Four snap domes make the keys of an instrument's sealed keypad. This layer lies on the keypad's circuit board and keeps the domes over their contact pads.

Places are from the keypad's middle.

- All layers are 180 x 66 mm with 1 mm corners, and are aligned by that outline in an assembly nest.
- Domes: 12 mm across, 0.5 mm high, at x = 36.5 and 62.5, y = 10 and -11.5. Their rims stand on the board.
- A 0.25 mm spacer lies on top, with an 18 mm opening over each dome. Both layers together must be as high as a dome.
- A window pane of 97.4 x 24.4 mm, with 2 mm corners, passes through at (-27.5, 10).
- Keys travel 0.36 mm and must click at under 5 N. The air that a key displaces can't leave the keypad.
- 1,500 a year, for rooms at 0 to 40 °C.

The domes need locating without being held down, and the air under a pressed key needs somewhere to go.

The domes are 0.5 mm high and the spacer takes 0.25 mm, so this layer is 0.25 mm polyester film. A flat part with simple openings suits a steel-rule die, which cuts the outline and all openings in one stroke.

Each seat is 12.4 mm across. The dome has 0.2 mm of play all round, so its rim can spread as it collapses while its crown stays over the centre pad.

A closed pocket would act as an air spring against the finger. A 3 mm wide channel therefore joins each upper seat to the one below it, passing under the 3.5 mm of spacer between their openings. The stroke then compresses two pockets of air instead of one. The channel takes only 3 mm out of a seat's 39 mm edge, so the dome stays located.

The window, 98 x 25 mm, leaves 0.3 mm round the pane.

The part in build123d (millimetres):

```python
"""Dome retainer."""

from build123d import *

PAD_W = 180
PAD_H = 66
PAD_R = 1
RETAINER_T = 0.25
WINDOW, WINDOW_W, WINDOW_H, WINDOW_R = (-27.5, 10), 91, 18, 2
PANE_MARGIN = 3.5
KEYS = {"down": (36.5, 10), "up": (62.5, 10), "set": (36.5, -11.5), "calibrate": (62.5, -11.5)}
DOME_SEAT = 12.4
AIR_WAY = 3


def keypad_layer(thickness, margin=None):
    """A layer of the keypad, its window larger than the overlay's by the margin. A nest registers the layers by their outline."""
    with BuildPart() as layer:
        with BuildSketch():
            RectangleRounded(PAD_W, PAD_H, PAD_R)
            if margin is not None:
                with Locations(WINDOW):
                    RectangleRounded(WINDOW_W + 2 * margin, WINDOW_H + 2 * margin, WINDOW_R, mode=Mode.SUBTRACT)
        extrude(amount=thickness)
    return layer.part


with BuildPart() as retainer:
    add(keypad_layer(RETAINER_T, PANE_MARGIN))
    with Locations(*KEYS.values()):
        Hole(DOME_SEAT / 2)
    for upper, lower in (("down", "set"), ("up", "calibrate")):  # air from a pressed key goes to its neighbour
        with Locations(KEYS[lower]):
            Box(AIR_WAY, KEYS[upper][1] - KEYS[lower][1], RETAINER_T, align=(Align.CENTER, Align.MIN, Align.MIN), mode=Mode.SUBTRACT)

result = retainer.part
```
